Design the upright cross wall that closes one end of a side box on our vehicle and props the deck. Sizes are x from the vehicle's middle and z from the ground.

- Side plate: outer face at x 370, from z 510 to 1,368.
- Top rail: to x 390, z 1,368 to 1,393. Edge rail: x 830 to 1,070, same heights. Deck covers meet over the wall at z 1,393.
- Door post: 10 mm thick, outer face x 1,092, up to z 1,125. Above it a panel lies at x 1,092.
- A 45° deck edge skin passes x 1,092 at z 1,374.
- Switch box, on two of the four walls: M8 screws at x 960 and 995, z 1,150 and 1,254, driven from the wall's far side.
- Earth straps, M6: (1,048, 760) and (915, 1,220).

Loads: 9 kN from a battery at x 730 and 7.5 kN at x 950. Yearly need: 48.

The wall is a bracket off the side plate. Its root moment is 9 × 0.36 + 7.5 × 0.58 = 7.6 kNm. The root is 858 mm deep, so 16 mm plate sees only about 4 MPa. Strength doesn't set the thickness; 16 mm gives the M6 earth threads ample depth and a broad edge for the deck.

The top edge is notched for both rails. Between them it rises to z 1,393, where the meeting covers rest on it.

The outer edge stands at x 1,082 up to z 1,125, which leaves the 10 mm for the door post. Above that it steps out to 1,092, behind the panel. The top outer corner is cut off and stays about 20 mm from the sloping skin.

The four switch-box holes are 9 mm clearance holes, as the screws come through from behind. All four walls get them, so one laser-cut S355 drawing serves every place. The wall is welded in and painted with the frame. The M6 earth threads, and a spot 35 mm across round each on the box's side, are masked, as the straps need bare metal.

The model, in build123d:

```python
"""Box wall, drawn lying flat: x runs from the vehicle's middle, y is the height above the ground (the brief's z), and z runs through the thickness."""

import math
from build123d import *

SUB = Mode.SUBTRACT
X, Y, Z = Vector(1, 0, 0), Vector(0, 1, 0), Vector(0, 0, 1)
ENDS = (-1, 1)  # front, rear
COARSE = {3: 0.5, 4: 0.7, 5: 0.8, 6: 1, 8: 1.25, 10: 1.5, 12: 1.75, 16: 2, 20: 2.5}


def sin(a):
    return math.sin(math.radians(a))


def cos(a):
    return math.cos(math.radians(a))


def tan(a):
    return math.tan(math.radians(a))


def ring(d, count, start=0):
    return [(d / 2 * cos(start + 360 * k / count), d / 2 * sin(start + 360 * k / count)) for k in range(count)]


def both(*values):
    return [s * v for v in values for s in (-1, 1)]


def grid(xs, ys):
    return [(x, y) for x in xs for y in ys]


TYRE_R = 585
HYPOID = 40  # the drive line and the rocking axis lie this far above the wheel centres
DRIVE_Z = TYRE_R + HYPOID
PAD_T = 25
PAD_BOLTS = grid(both(38), both(88))
PAD_DOWEL = (42, 0)
KEEPER = (PAD_DOWEL[0], 18)
PINION_SEAT, PINION_FACE = 337, 430
FLANGE_T = 20
FLANGE_BOLTS = ring(130, 8, 22.5)
MOTOR_FACE = -175
GEARBOX_BOLT = (235, 70)
MOTOR_L = 455
TAIL_MOUNT = (240, MOTOR_FACE - MOTOR_L - 65)
DECK_Z, HALF_W, BELLY_Z = 1405, 1100, 500
COVER_T, RAIL_T, BELLY_T = 12, 25, 10
RAIL_TOP = DECK_Z - COVER_T
FRAME_TOP, FRAME_Z = RAIL_TOP - RAIL_T, BELLY_Z + BELLY_T
FRAME_IN = 345
SIDE_T = 25
FRAME_OUT = FRAME_IN + SIDE_T
ARCH_Z = 885
BULKHEAD_T = 25
UPPER_WINDOW, LOWER_WINDOW = (250, 1215, 390, 180), (350, 705, 220, 170)  # y, z, length, height
TOP_RAIL = (290, 390)
EDGE_RAIL = (830, 1070)
WING_T = 16
WALL_Y = 532
WING_EDGE_Z = 1345
LEDGE_T = 25
BLOCK_T = 90
BLOCK_R = 90
BLOCK_BOLTS = grid([0, *both(50, 100)], both(22.5))
BLOCK_PAD = (280, 100, 17)  # faced to this after welding
SPOT_DEPTH = 3
BLOCK_MID = BLOCK_T / 2 - SPOT_DEPTH
BLOCK_UP = ARCH_Z - BLOCK_PAD[2] - DRIVE_Z
BUSH_L = 60
BEAM_T = 25
SKID_X = both(90, 290)
BELLY_SCREWS = (240, 465, 690, 915)
CABLE_PLATE_SCREWS = grid(both(212), both(45))
WINDOW_SCREWS = grid(both(124), both(60))
WALL_EARTHS, PLATE_EARTH = ((1048, 760), (915, 1220)), (-600, 1200)  # x, z on the box walls; y, z on the side plates
SKIN_T = 4
PAD_BEHIND_T = 10
BUMPER_T = 15
END_PLATE_T = 25
BUMPER_SCREWS = grid(both(150), [75]) + grid(both(250), [250, 360])
CAMERA_UP = 75
BRACKET_BOLTS = ((1840, 1050), (1850, 1170), (1850, 1290))
SEAM = 4
COVER_SCREW_X = (315, 972)
COVER_SCREW_Y = {"centre": (both(480, 160),) * 2, "inner": ((590, 1150), (590, 1150)), "end": ((1310, 1830), (1310, 1450))}  # on top rail and edge rail
MODULE_Y = {"centre": both(320), "inner": [880], "end": [1560]}  # module fixings M16
LIFTING_HOLES = {"centre": grid(both(200), both(100)), "inner": grid(both(450), (680, 1080)), "end": grid(both(200), (1440, 1640))}  # for eye bolts M12
HATCH_SCREWS = grid(both(220), both(150))
EDGE_Z = 1285
EDGE_SCREW_X, EDGE_SCREW_Y = 1050, {"band": both(700, 240), "arch": (860, 1150, 1420, 1615)}
PANEL_X = HALF_W - 2 * SKIN_T
DOOR_SCREWS = grid(both(513), (560, 770, 980))
POST_T = 10
POST_TOP = 1125
PANEL_Z = (1042, EDGE_Z - SEAM)
TOP_SCREW = (722, 1215)
POCKET = (368, 1202, 290, 128)
POCKET_FOOT_T = 8
POCKET_SCREWS = grid((960, 995), [POCKET[1] + z for z in both(52)])
RUB_H = 95
RUB_Z = PANEL_Z[0] + RUB_H / 2
FLOOR_T = 10
SUPPORT_Y = 400
SUPPORT_H = 50
BATTERY_SUPPORT_H = 25
FLOOR_TOP = FRAME_Z + FLOOR_T
SUPPORT_TOP = FLOOR_TOP + SUPPORT_H
BATTERY_X = 730
BATTERY_HALF = 485
BATTERY_W = 580
BATTERY_FLOOR_T = 10
BATTERY_EAR = 315
MODULE_PITCH = 152
MODULE_AT = [(k - 2.5) * MODULE_PITCH for k in range(6)]
MODULE_RAIL_T = 20
BATTERY_RIM_T = 15
BATTERY_RIM = (BATTERY_W / 2 + 6, BATTERY_HALF + 6)
LID_SCREWS = grid(both(BATTERY_RIM[0] - 9), [0, *both(160, 320, BATTERY_RIM[1] - 9)]) + grid([0, *both(145)], both(BATTERY_RIM[1] - 9))
BATTERY_EARTH = (WALL_EARTHS[0][0] - BATTERY_X, 445)
BUFFER_AT = (445, 840)
BUFFER_H = 30
BUFFER_STUD = 20
BUFFER_PAD_T = BATTERY_X - BATTERY_W / 2 - BUFFER_H - FRAME_OUT
BAR_T = 20
BAR_SEAT_T = 30
BAR_SEAT_Y = WALL_Y - WING_T / 2 - BAR_SEAT_T / 2
BAR_SCREWS = grid(both(BAR_SEAT_Y), both(22))
TRAY_T = 6
H_TRAY_T = 8
E_TRAY_Z = 1100
E_TRAY_SCREWS = grid((425, 880), both(475))
H_TRAY_SCREWS = grid((-450, -1020), both(SUPPORT_Y))
E_TOP, H_TOP, TRAY_EARTH = E_TRAY_Z + TRAY_T, SUPPORT_TOP + H_TRAY_T, (WALL_EARTHS[1][0], 440)
UNITS = {
    "Inverter": ((580, -290, E_TOP), (300, 330, 130), 0, {"U": (-X, -110, 89, 30), "V": (-X, -60, 89, 30), "W": (-X, -10, 89, 30), "water out": (-X, 50, 60, 22), "water in": (-X, 110, 60, 22),
                                                         "resolver": (-X, 80, 108, 16), "plus": (Y, -70, 70, 32), "minus": (Y, -20, 70, 32), "control": (X, 60, 90, 20), "enable": (X, 110, 90, 16)}),
    "Distribution unit": ((620, 170, E_TOP), (300, 160, 130), 0, {"plus": (-Y, -110, 70, 32), "minus": (-Y, -60, 70, 32), "control": (-Y, -10, 70, 20), "battery plus": (-Y, 40, 70, 32), "battery minus": (-Y, 90, 70, 32),
                                                                  "sockets": (-Y, 125, 100, 16), "generator": (-X, 14, 90, 32), "converter": (X, 45, 45, 20), "charge": (X, 0, 96, 32)}),
    "Converter": ((600, 362, E_TOP), (300, 200, 110), 0, {"in": (X, -55, 45, 20), "plus": (-X, -58, 85, 26), "minus": (-X, -28, 85, 26), "water out": (-X, 6, 50, 22), "water in": (-X, 50, 50, 22)}),
    "Controller": ((900, -358, E_TOP), (170, 200, 50), 9, {"supply": (Y, 30, 26, 20), "radio": (Y, 0, 26, 20), "bus": (Y, -30, 26, 20), "battery": (Y, -58, 26, 20), "distribution": (-X, 30, 26, 20), "trunk": (-X, -30, 26, 24)}),
    "Receiver": ((925, 290, E_TOP), (120, 100, 50), 0, {"bus": (-Y, -20, 30, 16), "relay": (-Y, 25, 30, 16), "aerial": (Y, -28, 30, 16)}),
    "Fuse box": ((-975, 256, H_TOP), (140, 260, 90), 0, {"field": (Y, 0, 55, 20), "minus": (-Y, 34, 55, 26), "control": (-Y, -34, 55, 20), "converter plus": (Z, (0, 48), 90, 26), "converter minus": (Z, (0, 78), 90, 26),
                                                        "plus": (Z, (0, -10), 90, 26), "pump plus": (Z, (0, -45), 90, 26), "pump minus": (Z, (0, -80), 90, 26)}),
    "Field module": ((620, 1000, -FRAME_IN), (400, 110, 45), 0, {"power": (-X, 0, 22, 30), **{(row, k): (row * Y, 34 * (k - 4.5), 25, 18) for row in (1, -1) for k in range(10)}}),  # on the right side plate: y, z, x
    "Video transmitter": ((-740, 1120, -FRAME_IN), (160, 110, 45), 0, {"front": (Y, -40, 18, 16), "rear": (Y, 0, 18, 16), "supply": (Y, 40, 25, 16), "aerial": (X, 0, 25, 16)}),  # likewise
}
BOARD_AT = (900, 0)
CASE_FEET = grid(both(76), both(65))
LEAD_AT = ((-680, 160), (-680, 350))
TIE_Y = (50, 460)
SEAT_SCREWS = grid([LEAD_AT[0][0] + x for x in both(186)], [y for _, y in LEAD_AT])
POWER_AT, POWER_BOLTS = (-740, -70), grid(both(35), both(85))
MANIFOLD_SIZE = (70, 270, 90)
MANIFOLD_BOLTS = grid(both(26), (-10, 115))
BRAKE_VALVES, STEERING_VALVES, DUMP_VALVE = (-92, -42), (8, 58), 108  # y of the stations: front, rear
VALVE_Y = (*BRAKE_VALVES, *STEERING_VALVES, DUMP_VALVE)
VALVE_BOLTS = grid([-21.5], both(15.5)) + grid([19], both(16.25))
PORT_Z, GALLERY_Z, SLANT = {"A": 50, "B": 76}, {"P": 32, "T": 16}, {"P": -9, "T": 9}  # ports M14 x 1.5, ISO 9974
GALLERY = {way: ((MANIFOLD_SIZE[2] - z) * tan(SLANT[way]), z) for way, z in GALLERY_Z.items()}
FEED_PORTS = {"pump": (100, "P"), "accumulator": (50, "P"), "brake charge": (6, "P"), "brake feed": (-60, "P"), "tank": (-105, "T")}  # y and gallery
WORK_PORTS = grid(STEERING_VALVES, "AB") + grid(BRAKE_VALVES, "A")
FILTER_AT = (-858, -205)
FILTER_BOLTS = [(-42, 22), (40, -24)]
ACCUMULATOR_AT = (-965, -270)
ACCUMULATOR_BOLTS = [(-70, 70), (70, -70)]
BRAKE_STORE_AT = (-940, -425)
BRAKE_STORE_BOLTS = [(-72, -20), (108, 0)]
RADIATOR_Z = 1130
RADIATOR_BOLTS = grid(both(180), both(210))
PUMP_AT, PUMP_BOLTS = (560, 950), both(55)


def unit_screws(name):
    w, l, _ = UNITS[name][1]
    return grid(both(w / 2 - 11), both(l / 2 - 11))


def shifted(at, spots):
    return [(at[0] + x, at[1] + y) for x, y in spots]


def tapped(d, spots, t, pitch=None):
    """Threads through a plate that lies on z = 0: (diameter, pitch, mouth, way in, depth, blind)."""
    return [(d, pitch or COARSE[d], Vector(x, y, t), -Z, t, False) for x, y in spots]


def blind(d, mouths, way, depth, pitch=None):
    return [(d, pitch or COARSE[d], Vector(p), way, depth, True) for p in mouths]


def rail_screws(rail):
    return [(COVER_SCREW_X[rail], y) for y in [*COVER_SCREW_Y["centre"][rail], *both(*COVER_SCREW_Y["inner"][rail], *COVER_SCREW_Y["end"][rail])]]


def window_screws(window, spots, e):
    return shifted((e * window[0], window[1]), spots)


E_UNITS, H_UNITS = ("Inverter", "Distribution unit", "Converter", "Controller", "Receiver"), ("Fuse box",)
BAY_UNITS = ("Field module", "Video transmitter")
E_UNIT_SCREWS = [p for name in E_UNITS for p in shifted(UNITS[name][0], unit_screws(name))]
H_UNIT_SCREWS = [p for name in H_UNITS for p in shifted(UNITS[name][0], unit_screws(name))] + shifted(POWER_AT, POWER_BOLTS) + shifted(FILTER_AT, FILTER_BOLTS)
H_UNIT_SCREWS += shifted(ACCUMULATOR_AT, ACCUMULATOR_BOLTS) + shifted(BRAKE_STORE_AT, BRAKE_STORE_BOLTS)
THREADS = {
    "Side plate": tapped(12, [(e * y, z) for e in ENDS for y, z in BRACKET_BOLTS], SIDE_T) + tapped(8, shifted(PUMP_AT, grid([0], PUMP_BOLTS)), SIDE_T)
    + tapped(6, [p for name in BAY_UNITS for p in shifted(UNITS[name][0], unit_screws(name))], SIDE_T) + blind(10, [(y, FRAME_Z, SIDE_T / 2) for y in both(*BELLY_SCREWS)], Y, 20)
    + tapped(8, [p for e in ENDS for p in window_screws(UPPER_WINDOW, CABLE_PLATE_SCREWS, e)], SIDE_T) + tapped(6, [PLATE_EARTH, *[p for e in ENDS for p in window_screws(LOWER_WINDOW, WINDOW_SCREWS, e)]], SIDE_T),
    "Belly beam": blind(12, [(x, BELLY_Z, BEAM_T / 2) for x in SKID_X], Y, 24),
    "Box wall": tapped(6, WALL_EARTHS, WING_T),
    "Bulkhead": tapped(8, shifted((0, RADIATOR_Z), RADIATOR_BOLTS), BULKHEAD_T),
    "End plate": tapped(12, BUMPER_SCREWS, END_PLATE_T),
    **{name: tapped(20, [(0, CAMERA_UP)], BUMPER_T, 1.5) for name in ("Bumper plate", "Rear bumper plate")},
    "Top rail": tapped(10, rail_screws(0), RAIL_T) + tapped(16, grid(COVER_SCREW_X[:1], [*MODULE_Y["centre"], *both(*MODULE_Y["inner"], *MODULE_Y["end"])]), RAIL_T),
    "Edge rail": tapped(10, rail_screws(1), RAIL_T) + tapped(8, grid([EDGE_SCREW_X], [*EDGE_SCREW_Y["band"], *both(*EDGE_SCREW_Y["arch"])]), RAIL_T),
    "Gearbox ledge": tapped(20, grid(GEARBOX_BOLT[:1], both(GEARBOX_BOLT[1])), LEDGE_T),
    "Motor ledge": tapped(12, [(TAIL_MOUNT[0], 0)], LEDGE_T),
    "Axle seat": tapped(20, PAD_BOLTS, PAD_T) + tapped(8, [KEEPER], PAD_T),
    "Trunnion block": blind(20, [(x, BLOCK_UP, BLOCK_MID + z) for x, z in BLOCK_BOLTS], -Y, 40),
    "Pinion flange": [(12, COARSE[12], Vector(x, y, PINION_FACE - PINION_SEAT), -Z, FLANGE_T, False) for x, y in FLANGE_BOLTS],
    "Lamp pad": tapped(6, [(0, 0)], PAD_BEHIND_T),
    "Door post": tapped(8, [(0, z) for y, z in DOOR_SCREWS if y > 0] + [(0, RUB_Z)], POST_T),
    "Hook rest": tapped(8, [TOP_SCREW], POST_T),
    "Pocket foot": tapped(8, POCKET_SCREWS, POCKET_FOOT_T),
    "Buffer pad": blind(10, [(0, 0, BUFFER_PAD_T)], -Z, BUFFER_STUD + 4),
    "Bar seat": blind(10, [(0, z, 0) for y, z in BAR_SCREWS if y > 0], -Z, 24),
    "Buffer bar": tapped(10, grid(both(BUFFER_AT[0]), [0]), BAR_T),
    "Flap pad": tapped(8, [(0, 0)], PAD_BEHIND_T),
    "Battery support": tapped(12, [(BATTERY_X + x, 0) for x in both(BATTERY_EAR)], BATTERY_SUPPORT_H),
    "Tray support": blind(10, [(-x, 0, SUPPORT_H) for x, y in H_TRAY_SCREWS if y > 0], -Z, 16),
    "Generator arm": blind(16, [(x, 0, SUPPORT_H) for x in (500, 950)], -Z, 28),
    **{f"{cover.title()} cover": tapped(12, spots, COVER_T) for cover, spots in LIFTING_HOLES.items()},
    "Hatch": tapped(12, grid(both(120), [0]), COVER_T),
    "Hatch ledge": tapped(10, [(x, y) for x, y in HATCH_SCREWS if y > 0], COVER_T),
    "Tray ledge": tapped(8, [(x, 0) for x, y in E_TRAY_SCREWS if y > 0], WING_T),
    "Battery floor": tapped(6, [BATTERY_EARTH], BATTERY_FLOOR_T),
    "Module rail": blind(8, [(0, y, MODULE_RAIL_T) for y in MODULE_AT], -Z, 10),
    "Battery rim": blind(6, [(x, y, BATTERY_RIM_T) for x, y in LID_SCREWS], -Z, 8),
    "Electronics tray": tapped(6, [*E_UNIT_SCREWS, *shifted(BOARD_AT, CASE_FEET), TRAY_EARTH], TRAY_T),
    "Hydraulic tray": tapped(6, H_UNIT_SCREWS + SEAT_SCREWS, H_TRAY_T) + tapped(8, grid([LEAD_AT[0][0]], TIE_Y), H_TRAY_T),
    "Manifold": blind(5, [(x, station + y, MANIFOLD_SIZE[2]) for station in VALVE_Y for x, y in VALVE_BOLTS], -Z, 12) + blind(8, [(x, y, 0) for x, y in MANIFOLD_BOLTS], Z, 19)
    + blind(14, [(MANIFOLD_SIZE[0] / 2, y, PORT_Z[way]) for y, way in WORK_PORTS], -X, 13, 1.5) + blind(14, [(-MANIFOLD_SIZE[0] / 2, y, GALLERY_Z[way]) for y, way in FEED_PORTS.values()], X, 13, 1.5)
    + [h for e in ENDS for h in blind(14, [(x, e * MANIFOLD_SIZE[1] / 2, z) for x, z in GALLERY.values()], -e * Y, 13, 1.5)],
}
THREADS["Trunnion block"] += [(10, 1, Vector(0, -BLOCK_R, BUSH_L / 2), Y, 10, True)]
CLEAR = {4: 4.5, 5: 5.5, 6: 6.6, 8: 9, 10: 11, 12: 13.5, 16: 17.5, 20: 22}
RUN_OUT = 3  # pitches of drilled hole below a blind thread
DRILL_POINT = 118


def plate(t, corners, holes=(), windows=(), on=Plane.XY, r=0, mode=Mode.ADD):
    """Extrudes an outline with round holes (d, places) and windows (x, y, width, height, radius)."""
    with BuildSketch(on) as outline:
        Polygon(*corners, align=None)
        if r:
            fillet(outline.vertices(), r)
        for d, spots in holes:
            with Locations(*spots):
                Circle(d / 2, mode=SUB)
        for x, y, w, h, radius in windows:
            with Locations((x, y)):
                RectangleRounded(w, h, radius, mode=SUB)
    extrude(outline.sketch, t, dir=on.z_dir, mode=mode)


def facing(point, way):
    return Plane(origin=Vector(point), z_dir=way)


def turn(profile, on=Plane.XY, mode=Mode.ADD):
    """Revolves an outline of (height, radius) about the plane's normal."""
    with BuildSketch(Plane(on.origin, x_dir=on.z_dir, z_dir=on.z_dir.cross(on.x_dir))) as section:
        Polygon(*profile, align=None)
    return revolve(section.sketch, Axis(on.origin, on.z_dir), mode=mode)


def drilled(d, depth):
    """A drill's outline, with its point."""
    return [(0, 0), (0, d / 2), (depth, d / 2), (depth + d / 2 / tan(DRILL_POINT / 2), 0)]


def tap(name):
    cuts = []
    for d, pitch, at, way, depth, is_blind in THREADS[name]:
        below = [(depth, (d - pitch) / 2), *drilled(d - pitch, depth + RUN_OUT * pitch)[2:]] if is_blind else [(depth, 0)]
        cuts.append(turn([(0, 0), (0, d / 2), (depth, d / 2), *below], facing(at, way), Mode.PRIVATE))
    add(cuts, mode=SUB)


def wing_top(gap=0):
    """Notched for the two rails."""
    out, inner = EDGE_RAIL[0] - gap, TOP_RAIL[1] + gap
    return [(EDGE_RAIL[1], FRAME_TOP), (out, FRAME_TOP), (out, RAIL_TOP), (inner, RAIL_TOP), (inner, FRAME_TOP), (FRAME_OUT, FRAME_TOP)]


with BuildPart() as part:
    edge = PANEL_X - POST_T
    plate(WING_T, [(FRAME_OUT, FRAME_Z), (edge, FRAME_Z), (edge, POST_TOP), (PANEL_X, POST_TOP), (PANEL_X, WING_EDGE_Z), *wing_top()], [(CLEAR[8], POCKET_SCREWS)])
    tap("Box wall")

result = part.part
```
